**Background.** The jet stack of a diffusion pump is held down by a coil spring. The spring's upper end bears on a small fitting in the aluminium cold cap above it. The same fitting centres the cap on its baffle disc and serves as the handle for both.

**Requirements** (heights from the pump's base, all on one axis)

- Cap and disc: each has a 14 mm hole. The cap's top has its underside at 277.5 mm; the disc lies on it, with its upper face at 282.5 mm.
- Spring: 10 mm outside, standing at 266 mm, 18 mm long when free. It must be 14 mm long when fitted, and then pushes with 18 N. Its free end may lean 3 mm off the axis as the cap comes down blind.
- A 7.2 mm peg inside the spring ends at 277.5 mm and must stay clear by 2 to 3 mm.
- Handle: reached by fingers through a 70 mm inlet whose face is at 340 mm.
- Vacuum, oil vapour, solvent washing.
- 400 a year.

All the features lie on one axis, so this is a turned part. It is 6061 aluminium, which can be stitch welded to the aluminium disc.

The pocket's floor is at 280 mm, which sets the spring to 280 − 266 = 14 mm and leaves 2.5 mm over the peg. The pocket is 10.6 mm across, 0.3 mm a side round the spring. Below it a 45° funnel opens to 16.6 mm, so it still catches a spring that leans 3.3 mm.

A 19 mm flange bears under the cap's top. The spring's push therefore goes straight into the cap and disc, and the welds only hold the parts together. The 13.75 mm shank fills both 14 mm holes and centres one on the other. It stands 3 mm above the disc to give the weld an edge.

The knob rises 24 mm above the disc, to 306.5 mm, still well below the inlet face. Its 8 mm waist, 12 mm long under a 12 mm head, lets fingers pull without slipping.

The part in CadQuery (millimetres):

```python
"""Spring seat. Centres the cold cap on the baffle disc. They are lowered by its knob, and its funnel finds the spring."""

import cadquery as cq

WELD_PLAY = 0.25  # across welded fits in raw tube, sheet and drilled holes
PIPE_D = 6
PORT_Z = 270
CAP_TOP = 266
SPRING_FITTED = 14
POCKET_D, POCKET_MOUTH, POCKET_DEEP, POCKET_Z = 10.6, 16.6, 3, CAP_TOP + SPRING_FITTED
BLOCK_GROOVE = 6.5
BLOCK_TOP = PORT_Z - PIPE_D / 2 + BLOCK_GROOVE
RIB_T = 6
RIB_TOP = BLOCK_TOP + RIB_T
COLD_DISC_T = 3
COLD_T = 2
COLD_HOLE = 14
KNOB_D, KNOB_H, KNOB_HEAD, KNOB_WAIST_D, KNOB_WAIST_L = 12, 24, 4, 8, 12
KNOB_FLANGE_D, KNOB_Z, KNOB_PROUD = 19, 274, 3

top, roof, shank = RIB_TOP + COLD_DISC_T, RIB_TOP - COLD_T, (COLD_HOLE - WELD_PLAY) / 2
knob_top = top + KNOB_H
waist_top = knob_top - KNOB_HEAD

result = (
    cq.Workplane("XZ")
    .polyline([
        (0, knob_top),
        (KNOB_D / 2 - 1, knob_top),
        (KNOB_D / 2, knob_top - 1),
        (KNOB_D / 2, waist_top),
        (KNOB_WAIST_D / 2, waist_top),
        (KNOB_WAIST_D / 2, waist_top - KNOB_WAIST_L),
        (KNOB_D / 2, waist_top - KNOB_WAIST_L),
        (KNOB_D / 2, top + KNOB_PROUD),
        (shank - 0.5, top + KNOB_PROUD),
        (shank, top + KNOB_PROUD - 0.5),
        (shank, roof),
        (KNOB_FLANGE_D / 2, roof),
        (KNOB_FLANGE_D / 2, KNOB_Z),
        (POCKET_MOUTH / 2, KNOB_Z),
        (POCKET_D / 2, POCKET_Z - POCKET_DEEP),
        (POCKET_D / 2, POCKET_Z),
        (0, POCKET_Z),
    ])
    .close()
    .revolve(360, (0, 0, 0), (0, 1, 0))
)
```
